- Two of these stand face to face, 21 mm apart, and hold the lower eyes of a left and a right linear actuator.
- They stand on a flat steel rail, whose top face is the height datum.
- Pins: 8 mm, at 44 mm either side of the centre line and 29 mm up. The eyes are 20 mm wide.
- The actuators lean outward, between 43 and 55 degrees above the level. Each has a gear case wider than the gap, which begins 13 mm from its pin along the rod. It must not touch.
- Load: up to 1,000 N from each actuator, along its rod and either way, shared by the pair. Mostly it pulls up and outward, as each actuator holds back a boom that leans outward. It pushes down and toward the centre when the boom is driven against something.
- Outdoor-grade protection against spray.
- 160 a year.

Mostly both actuators pull outward, so one plate across both pins lets the sideways forces cancel in the metal and spares the joint with the rail. The upward pull is left to the weld: at most 1,000 x sin 55° = 820 N on each plate, or under 8 N per mm of its length. When only one boom is driven against something, its actuator pushes the same way sideways as the other pulls, and the weld takes that too: at most 1,000 x cos 43° = 730 N along each plate, or under 7 N per mm.

I cut it by laser from 3 mm S235 and weld it to the rail. It is 108 mm long. Two rounded lugs of 10 mm radius surround the pins, and a web 24 mm high joins them. The lugs' radius leaves 3 mm to the gear cases.

Each plate takes half of 1,000 N: 500 / (8 x 3) = 21 MPa under the pin, so thicker plate would gain nothing. The 8.2 mm holes are drilled through both plates together after welding. Weld shrinkage would otherwise put separately cut holes out of line and jam the pin. Powder coat follows.

CAD program (FreeCAD, mm):

```python
"""Actuator cheek, lying flat: Y is its height above the rail's top face. DECK_Z, RAIL_Z and the pin's 333 count from the floor."""

import FreeCAD as App
import Part
from FreeCAD import Vector

DECK_Z = 300
RAIL_T = 4
RAIL_Z = DECK_Z + RAIL_T
ACTUATOR_PIN = (44, 333)
EAR_T = 3
EAR_R = 10
EYE_HOLE = 8.2

x, z = ACTUATOR_PIN[0], ACTUATOR_PIN[1] - RAIL_Z
bottom = -EAR_T / 2


def point(px, py):
    return Vector(px, py, bottom)


foot = Part.makePolygon([
    point(-x - EAR_R, z),
    point(-x - EAR_R, 0),
    point(x + EAR_R, 0),
    point(x + EAR_R, z),
])
right_ear = Part.Arc(point(x + EAR_R, z), point(x, z + EAR_R), point(x - EAR_R, z)).toShape()
web = Part.makePolygon([
    point(x - EAR_R, z),
    point(x - EAR_R, z - 5),
    point(-x + EAR_R, z - 5),
    point(-x + EAR_R, z),
])
left_ear = Part.Arc(point(-x + EAR_R, z), point(-x, z + EAR_R), point(-x - EAR_R, z)).toShape()

outline = Part.Wire(foot.Edges + [right_ear] + web.Edges + [left_ear])
cheek = Part.Face(outline).extrude(Vector(0, 0, EAR_T))
for px in (-x, x):
    cheek = cheek.cut(Part.makeCylinder(EYE_HOLE / 2, EAR_T + 2, Vector(px, z, bottom - 1)))

result = cheek
Part.show(result)
```
